This is the fixed part of a small outrunner motor. It holds the bearings and stator and bolts to a drone's arm. Heights are from the arm's top face, on the rotor axis.

- Arm: ends in a disc 20.5 mm across with a 5.5 mm centre hole. Four M2 screws come from below on a 12 mm circle, at 45 degrees to the arm. They reach 1.9 mm above the face.
- Two ball bearings, 2 × 5 × 2.5 mm, with their outer faces at 0 and 10 mm.
- Stator: bore 6.44 mm, from 4 to 10 mm up.
- The rotor is 17.6 mm across, and its lowest edge turns 2.3 mm up.
- Three 1.2 mm leads, side by side at 1.3 mm pitch, come down 5 mm from the axis and leave along the arm towards the craft's middle.

The stator pushes back with up to 34 mN m, and the rotor pulls up with 2 N. Dust is usual. Make 12,000 a year, as light as they can be.

Bearings and stator must share one axis, so tube and flange are one turned piece of 6061-T6.

The flange is 2 mm thick, which leaves 0.3 mm under the rotor and gives the M2 screws nearly five threads. It is 17.6 mm across, flush with the rotor. The tube is 6.4 mm outside, 0.02 mm a side under the stator's bore for adhesive. A 7.4 mm shoulder at 4 mm height sets the stator's place.

Each end is bored 5.02 mm wide and 2.5 mm deep for a bearing. The 4.2 mm bore between them leaves a step that fixes their spacing. The wall round the upper bearing is about 0.7 mm.

Milling then adds three curved windows, which only save weight since the arm covers them, and a notch 4.2 mm wide that lets the leads out. The part is anodised, with the bearing seats masked to keep their size.

The part in build123d (millimetres):

```python
"""Motor base."""

from math import cos, radians, sin
from build123d import *

MOTOR_PCD = 12
CAN_D = 17.6
BASE_T = 2
STATOR_H = 6
STATOR_Z = 4
TUBE_D, TUBE_SEAT_D, TUBE_STEP_D = 6.4, 7.4, 4.2
TUBE_TOP = STATOR_Z + STATOR_H
BEARING_D = 5
BEARING_W = 2.5
BASE_WINDOW_R, BASE_WINDOW_W, BASE_WINDOW_ARC, LEAD_NOTCH_W = 5.5, 2.8, 22, 4.2
CLOSE_GLUE = 0.02


def polar(r, angle, about=(0, 0)):
    return about[0] + r * cos(radians(angle)), about[1] + r * sin(radians(angle))


def rounded(corners):
    """A face through (u, v, radius) corners."""
    with BuildSketch(mode=Mode.PRIVATE) as sketch:
        with BuildLine():
            Polyline(*[c[:2] for c in corners], close=True)
        make_face()
        for u, v, r in corners:
            if r:
                fillet(sketch.vertices().sort_by_distance((u, v, 0))[0], r)
    face = sketch.face()
    return face if face.normal_at().Z > 0 else -face


def turned(points, mode=Mode.ADD):
    """Revolves an (r, z) outline about z."""
    with BuildSketch(Plane.XZ) as sketch:
        add(rounded([(*p, 0)[:3] for p in points]))
    revolve(sketch.sketch, Axis.Z, mode=mode)


def arc_slot(about, r, start, end, width):
    with BuildSketch(mode=Mode.PRIVATE) as sketch:
        SlotArc(Edge.make_three_point_arc(*[polar(r, a, about) for a in (start, (start + end) / 2, end)]), width)
    return sketch.face()


def base_windows():
    notch_from = BASE_WINDOW_R - BASE_WINDOW_W / 2
    with BuildSketch(mode=Mode.PRIVATE) as windows:
        add([arc_slot((0, 0), BASE_WINDOW_R, a - BASE_WINDOW_ARC / 2, a + BASE_WINDOW_ARC / 2, BASE_WINDOW_W) for a in (90, 180, 270)])
        with Locations((notch_from, 0)):
            RectangleRounded(CAN_D / 2 - notch_from + 2, LEAD_NOTCH_W, 1.3, align=(Align.MIN, Align.CENTER))
    return windows.sketch


BASE_OUTSIDE = [(TUBE_D / 2 - 0.15, TUBE_TOP), (TUBE_D / 2, TUBE_TOP - 0.15), (TUBE_D / 2, STATOR_Z), (TUBE_SEAT_D / 2, STATOR_Z), (TUBE_SEAT_D / 2, BASE_T),
                (CAN_D / 2, BASE_T), (CAN_D / 2, 0.3), (CAN_D / 2 - 0.3, 0)]
SEAT_R = (BEARING_D + CLOSE_GLUE) / 2
BEARING_SEAT = [(SEAT_R + 0.15, 0), (SEAT_R, 0.15), (SEAT_R, BEARING_W), (TUBE_STEP_D / 2, BEARING_W)]

with BuildPart() as base:
    turned(BASE_OUTSIDE + BEARING_SEAT + [(r, TUBE_TOP - z) for r, z in reversed(BEARING_SEAT)])
    extrude(base_windows(), amount=BASE_T, mode=Mode.SUBTRACT)
    with PolarLocations(MOTOR_PCD / 2, 4, 45):
        Hole(2 / 2)

result = base.part
```
